The lift's handset should hang on the back of the machine's head when nobody holds it, and staff should be able to put it back without looking.

The handset is 50 mm wide, 130 mm long and weighs 140 g. A magnet 20 mm across and 3 mm thick lies flush in the middle of its back. The head's shell is ABS, 3 mm thick, so the magnet has nothing to hold to. Design what it holds to. It should vanish behind the handset, must not need holes in the shell, and gets wiped with disinfectant. We build 200 machines a year, one piece on each.

A magnet needs a ferromagnetic target, so this is plain mild steel; the common austenitic stainless grades would hardly hold. Zinc plating protects it against the wiping.

It is a flat blank of 40 × 80 × 1.5 mm, laser-cut with 6 mm corners so that no sharp point meets a hand or a cloth. Glue holds it to the shell without holes. Its 3,200 mm² has 1.4 N of handset to carry, plus the pull of the lead, but its greatest load is the magnet's own pull whenever the handset is taken off: some 40 N for a neodymium disc of this size. With the magnet 30 mm too high and 10 mm to one side, that makes about 0.06 N/mm² at the plate's corner, which is little for a structural glue spread over the whole back.

The size follows from hanging it up blind. The 20 mm magnet may land 30 mm too high or too low and 10 mm to either side and still lie fully on steel. At 40 mm wide the plate stays 5 mm inside the handset's edges, so a centred handset hides it.

CAD program (CadQuery, mm):

```python
"""Handset plate."""

import cadquery as cq

HANDSET_SIZE = (50, 130, 22)
HANDSET_PLATE_T = 1.5

plate = (
    cq.Workplane("XY")
    .rect(HANDSET_SIZE[0] - 10, 80)
    .extrude(HANDSET_PLATE_T)
    .edges("|Z")
    .fillet(6)
)

result = plate
```
